This is the lower leg of a trailer jack. It slides by hand in a square sleeve, 51.35 mm inside, and is locked by a 15.9 mm cross pin that runs front to back through the sleeve.

Take the foot plate's upper face, on which the leg stands, as datum. With the leg fully up, the pin's axis is at 39 mm. A nut fills the sleeve from 506 mm upward, and its 38 mm round boss hangs down the middle to 465 mm, with a 30 mm screw end below it. All of that goes inside the leg.

The leg must drop at least 300 mm in steps under 100 mm, and keep 120 mm or more inside the sleeve, whose lower end is 34 mm below the pin. It carries 35.6 kN down through the pin. Outdoors, with road salt. Yearly need: 20,000.

The boss and the screw go inside the leg, so it has to be hollow, and a square section keeps its holes in line with the sleeve's. Standard 50.8 mm tube in S355 with 2.9 mm walls, sized outside, slides with 0.55 mm of play and is 45 mm clear inside, enough for the 38 mm boss. The pin then bears on two walls with 35,600 / (2 × 15.9 × 2.9) = 386 MPa. That is 9% over the 355 MPa yield, so the holes' edges may bed in a little at full load. Under a pin a wall holds about 1.5 times its yield, 1.5 × 355 = 532 MPa, which leaves a factor of only 532 / 386 = 1.38, so thinner tube is out.

The leg is 505 mm long and stops 1 mm short of the nut. Five 16.3 mm holes start 39 mm from the lower end and follow at 87.3 mm, giving 349 mm of drop. At the last hole 117 mm of leg stands above the pin, so 151 mm stays in the sleeve.

It is sawn to length, and a jig drills both walls in line so that the pin slips through. The leg is welded to the foot and zinc plated with it.

CAD program (CadQuery, mm):

```python
"""Drop leg."""

import cadquery as cq

FOOT_T = 6
TUBE_CORNER = 6
WALL = 2.9
LEG_W = 50.8
LEG_L = 505
PIN_HOLE, PIN_Z = 16.3, 45
LEG_HOLES, LEG_PITCH = 5, 87.3


def square_tube(width, length):
    outer = cq.Workplane("XY").rect(width, width).extrude(length).edges("|Z").fillet(TUBE_CORNER)
    bore = (
        cq.Workplane("XY")
        .rect(width - 2 * WALL, width - 2 * WALL)
        .extrude(length)
        .edges("|Z")
        .fillet(TUBE_CORNER - WALL)
    )
    return outer.cut(bore)


leg = (
    square_tube(LEG_W, LEG_L)
    .copyWorkplane(cq.Workplane("XZ", origin=(0, -LEG_W / 2, 0)))
    .pushPoints([(0, PIN_Z - FOOT_T + i * LEG_PITCH) for i in range(LEG_HOLES)])
    .hole(PIN_HOLE)
)

result = leg
```
